A patient transfer machine has a column that leans on two 20 mm steel pins, one each side. Each pin is held in a post of the base, and your part is what holds it there.

The post is a steel box tube, 30 mm wide along the pin, with 2 mm walls. Take its inner face, toward the column, as datum. The column's bearing flange starts 6.5 mm inboard of it. Shim rings of 28 mm outside diameter, nominally 2 mm thick, go in that space and need a flat face to bear on, and 0.5 mm of play must remain. A leg plate lies flat against the post's outer face, and the pin's shank passes it without touching.

The column loads each pin with about 5 kN, centred 26 mm inboard of the datum. The pin must go in by hand at assembly. Quantity: 1,000 a year.

The pin overhangs, so its holder must resist a moment as well as 5 kN. A sleeve right through the post gives the longest grip, and ties both thin walls together.

I turn it from S355, which welds to the post. The shank is 25 mm in diameter and 30 mm long, so it ends flush under the leg plate. A collar of 30 x 4 mm stands against the post's inner face. It sets the depth, gives the 28 mm shims a full face, and leaves 2.5 mm for 2 mm of shims and the play.

The bore runs through all 34 mm, and is 20 mm wide over the 33 mm between its lead-ins. With the load 39 mm from its middle, the peak pressure is about 7.6 + 53.7 = 61 MPa, which is low for steel. The bore is reamed after welding, because the heat would pull it out of line. The program draws it finished: it is first turned to 19.5 mm, to leave the reamer its cut, and the outer lead-in is cut after the reaming. Both mouths have 0.5 mm lead-ins for the pin.

The weld at the outer end must be dressed flush, or the leg plate can't lie flat. So the shank's edge there has a 1.5 mm chamfer, which gives the flush weld a throat of about 1.5 mm. A chamfer of 0.5 mm, like the lead-ins, would leave it about 0.5 mm, too little to tie the 2 mm wall.

CAD program (build123d, mm):

```python
"""Pivot boss. z = 0 is the collar's free face, 4 mm inboard of the datum; z points outward, so the post's inner face lies at z = 4."""

from build123d import *

LEAD_IN = 0.5
MAIN_PIN = 20
RAIL_W = 30
BOSS_D = 25
BOSS_COLLAR = (30, 4)
WELD_CHAMFER = 1.5  # room for the outer weld, which is dressed flush


def turned(profile):
    """A round piece about z, from its half section (radius, z)."""
    with BuildPart() as piece:
        with BuildSketch(Plane.XZ):
            with BuildLine():
                Polyline(profile, close=True)
            make_face()
        revolve(axis=Axis.Z)
    return piece.part


PIVOT_BOSS_L = RAIL_W + BOSS_COLLAR[1]


def pivot_boss_outside():
    return [(BOSS_COLLAR[0] / 2, 0), (BOSS_COLLAR[0] / 2, BOSS_COLLAR[1]), (BOSS_D / 2, BOSS_COLLAR[1]), (BOSS_D / 2, PIVOT_BOSS_L - WELD_CHAMFER), (BOSS_D / 2 - WELD_CHAMFER, PIVOT_BOSS_L)]


r = MAIN_PIN / 2

result = turned([*pivot_boss_outside(), (r + LEAD_IN, PIVOT_BOSS_L), (r, PIVOT_BOSS_L - LEAD_IN), (r, LEAD_IN), (r + LEAD_IN, 0)])
```
